- Job: a fixed stub that carries one free-running wheel beside a robot's side plate.
- Datum: the plate's outer face, distances outward.
- Plate: aluminium, 2.5 mm thick, with a 4.3 mm hole. At some wheels this is a slot 7 mm long, in which the axle is shifted to tension the track and then clamped. Hand tools can reach the plate's inner face.
- Wheel: two ball bearings, 4 mm bore and 3 mm wide, with outer faces at 14.4 and 36.6 mm. Only their inner rings, 5.4 mm across, may be touched.
- Screw heads on the turning wheel leave a free circle of 13 mm from 12 mm outward.
- Load across the axle: 37 N from the ground, possibly all on the outer bearing; up to 130 N from a jammed track, shared by both bearings.
- The wheel must come off from outside without loosening the axle.
- Dust, grit and short grass; 20,000 a year.

A cantilever this short can be one turned piece. I use 8 mm hexagon bar in stainless 303, which cuts freely and resists rust. The first 3 mm keep the hexagon as a foot, so a spanner can hold or shift the axle in its slot while an M4 screw pulls it against the plate.

Beyond the foot the body is 6 mm, then a step 5 mm across and 0.5 mm long ends at 14.4 mm. The step is smaller than the inner ring's 5.4 mm rim, so it cannot rub the outer ring.

The journal is 3.98 mm, an easy fit in the bearings. A jam is its worst case: 130 N acts 11.1 mm from the step, which gives 130 x 11.1/6.2 = 233 MPa. Soft bar yields near there, and some as low as 205 MPa, so a jam could leave the axle bent. The bar must be ordered cold-drawn, with a certified yield of at least 350 MPa, 1.5 times the stress. This still needs a test.

The end stands 0.5 mm past the outer bearing and is tapped M2 for a screw and washer. That keeps the wheel on with a little float and never clamps the bearings.

The part in CadQuery (millimetres):

```python
"""Axle. z = 0 bears on the side plate. The step touches the bearing's inner ring only."""

import math
import cadquery as cq

SHEET = 2.5
DISC_T = 2
M2 = (2, 0.4)
M4 = (4, 0.7)
EDGE = 0.3                                  # chamfer on turned ends and lead-ins
TRACK_Y = 130                               # middle of a track
WEB_Y = 102
POST_L = 17
DISC_OUT = POST_L / 2 + DISC_T              # outer faces, from the middle of the track
BEARING_D = 4
BEARING_FLANGE = (9.2, 0.6)
BEARING_OUT = DISC_OUT + BEARING_FLANGE[1]
AXLE_D = 6
AXLE_STEP, AXLE_FLOAT, JOURNAL_D = (5, 0.5), 0.5, BEARING_D - 0.02
FOOT_AF, FOOT_L, FOOT_CHAMFER = 8, 3, 0.65  # the hexagon foot bears on the plate with 35 mm2 at a round hole, at least 23 at a slot, and takes a spanner
AXLE_SHOULDER = TRACK_Y - BEARING_OUT - WEB_Y - SHEET
AXLE_L = AXLE_SHOULDER + 2 * BEARING_OUT + AXLE_FLOAT
AXLE_FOOT_HOLE, AXLE_TIP_HOLE = (M4, 7, 9), (M2, 5.5, 7)                # thread, tapped, drilled


def core_d(thread):
    return round(thread[0] - thread[1], 2)


def drill_point(d):
    return d / 2 / math.tan(math.radians(59))


def tapped_hole(thread, tapped, drilled):
    """A blind tapped hole from z = 0 down, with the drill's point."""
    r, core = thread[0] / 2, core_d(thread) / 2
    return (
        cq.Workplane("XZ")
        .polyline([(0, 0), (0, -drilled - drill_point(2 * core)), (core, -drilled), (core, -tapped), (r, -tapped), (r, 0)])
        .close()
        .revolve(360, (0, 0, 0), (0, 1, 0))
    )


step_d, step_l = AXLE_STEP
foot_d = 2 * FOOT_AF / math.sqrt(3)
foot = (
    cq.Workplane("XY")
    .circle(foot_d / 2)
    .extrude(FOOT_L)
    .edges("%CIRCLE")
    .chamfer(FOOT_CHAMFER)
    .intersect(cq.Workplane("XY").polygon(6, foot_d).extrude(FOOT_L))
)
axle = (
    foot
    .faces(">Z").workplane().circle(AXLE_D / 2).extrude(AXLE_SHOULDER - step_l - FOOT_L)
    .faces(">Z").workplane().circle(step_d / 2).extrude(step_l)
    .faces(">Z").workplane().circle(JOURNAL_D / 2).extrude(AXLE_L - AXLE_SHOULDER)
    .faces(">Z").edges().chamfer(EDGE)
    .cut(tapped_hole(*AXLE_FOOT_HOLE).rotate((0, 0, 0), (1, 0, 0), 180))
    .cut(tapped_hole(*AXLE_TIP_HOLE).translate((0, 0, AXLE_L)))
)

result = axle
```
